- Steadies the rear of a turning cable tube between two fixed circuit boards, and spaces those boards.
- Datum: the encoder board's rear face, on which the piece lies, z = 0, rear positive. That board is 1 mm thick with a 13.5 mm hole.
- Drive board: front face at z = 6, on three standoffs 5 mm long. Each has an M2 stud, also 5 mm, that must reach 3 mm into a threaded post under the encoder board. They stand on a 36 mm circle at 15°, 135° and 255°.
- Tube: 11.98 mm, 30 rpm, on a ball bearing 12 x 18 x 4 mm.
- Housing bore round it all: 45 mm.
- To be let through: a board plug of 3 x 4.2 mm at 16.7 mm radius and 195°, and three 1.3 mm motor leads near 75°, at 17 to 20 mm radius.
- Load: the weight of tube and cables.
- 1,500 a year, dry and indoors.

The tube's axis is already set at its front end, so this piece must follow it and not the housing. I make it 44.9 mm across in the 45 mm bore. It finds the tube first, and the standoffs then clamp it.

It is turned from 6061, rim and bearing seat in one chucking, then milled and anodised. The plate is 2 mm thick. Under each standoff a 5 mm spot face takes away 1 mm: this puts the drive board at 6 mm, and lets the stud pass 1 mm of seat and 1 mm of board and still reach in 3 mm.

A 21 mm hub holds the bearing and ends 0.5 mm short of the drive board. The bearing starts 0.7 mm behind the front face, because its turning inner ring would otherwise rub on the encoder board. A lip with a 16.4 mm bore stops it at the rear.

Three curved windows, 9 mm wide, lie between the standoffs. One passes the plug and one the motor leads.

CAD program (CadQuery, mm):

```python
"""Board seat."""

import math

import cadquery as cq

EDGE, LEAD = 0.2, 0.3  # broken edges, lead-in chamfers
SLIP = 0.03  # play of spigots and bonded seats, taken off the shaft unless that is a bought part
CLEARANCE = {1.6: 1.8, 2: 2.2, 2.5: 2.9, 3: 3.4}
TUBE_BEARING = (12, 18, 4)
MOTOR_ANGLE = 75
CAVITY_D = 45
SEAT_T, SEAT_RIM_BORE, SEAT_RECESS, SEAT_HUB_D, SEAT_HUB_L, SEAT_LIP_BORE = 2, 29, 0.7, 21, 5.5, 16.4
SEAT_WINDOW_R, SEAT_WINDOW_W, SEAT_WINDOW_ARC = 16.7, 9, 62
SEAT_PLAY = 0.1  # the seat finds the tube's axis before the standoffs clamp it
POST_PCD = 36
POST_M = 2
POST_SINK_D, POST_SINK = 5, 1  # each standoff stands in a spot face
POST_ANGLES = [MOTOR_ANGLE + 60 + 120 * k for k in range(3)]
BOARD_SEAT = [
    (CAVITY_D - SEAT_PLAY, 0, LEAD), (CAVITY_D - SEAT_PLAY, SEAT_T, EDGE), (SEAT_HUB_D, SEAT_T), (SEAT_HUB_D, SEAT_HUB_L, EDGE),
    (SEAT_LIP_BORE, SEAT_HUB_L), (SEAT_LIP_BORE, SEAT_RECESS + TUBE_BEARING[2]), (TUBE_BEARING[1] + SLIP, SEAT_RECESS + TUBE_BEARING[2]), (TUBE_BEARING[1] + SLIP, SEAT_RECESS, LEAD),
    (SEAT_RIM_BORE, SEAT_RECESS), (SEAT_RIM_BORE, 0)]


def polar(radius, angle):
    return radius * math.cos(math.radians(angle)), radius * math.sin(math.radians(angle))


def spots(pcd, angles):
    """Places on a bolt circle."""
    return [polar(pcd / 2, a) for a in angles]


def corners(outline):
    """An outline's corners as (radius, z), with the chamfers cut."""
    plain, points = [cq.Vector(row[0] / 2, row[1], 0) for row in outline], []
    for k, (row, p) in enumerate(zip(outline, plain)):
        beside = (plain[k - 1], plain[(k + 1) % len(plain)])
        points += [p + (q - p).normalized() * row[2] for q in beside] if len(row) > 2 else [p]
    return [(p.x, p.y) for p in points]


def half_section(outline):
    return cq.Workplane("XZ").polyline(corners(outline)).close()


def kidney(radius, angle, arc, width):
    inner, outer = radius - width / 2, radius + width / 2
    start, end = angle - arc / 2, angle + arc / 2
    return (
        cq.Workplane("XY")
        .moveTo(*polar(outer, start))
        .threePointArc(polar(outer, angle), polar(outer, end))
        .tangentArcPoint(polar(inner, end), relative=False)
        .threePointArc(polar(inner, angle), polar(inner, start))
        .tangentArcPoint(polar(outer, start), relative=False)
        .close()
    )


seat = half_section(BOARD_SEAT).revolve(360, (0, 0, 0), (0, 1, 0))
for angle in POST_ANGLES:
    seat = seat.cut(kidney(SEAT_WINDOW_R, angle - 60, SEAT_WINDOW_ARC, SEAT_WINDOW_W).extrude(SEAT_T))
seat = (
    seat.copyWorkplane(cq.Workplane("XY", origin=(0, 0, SEAT_T)))
    .pushPoints(spots(POST_PCD, POST_ANGLES))
    .cboreHole(CLEARANCE[POST_M], POST_SINK_D, POST_SINK)
)

result = seat
```
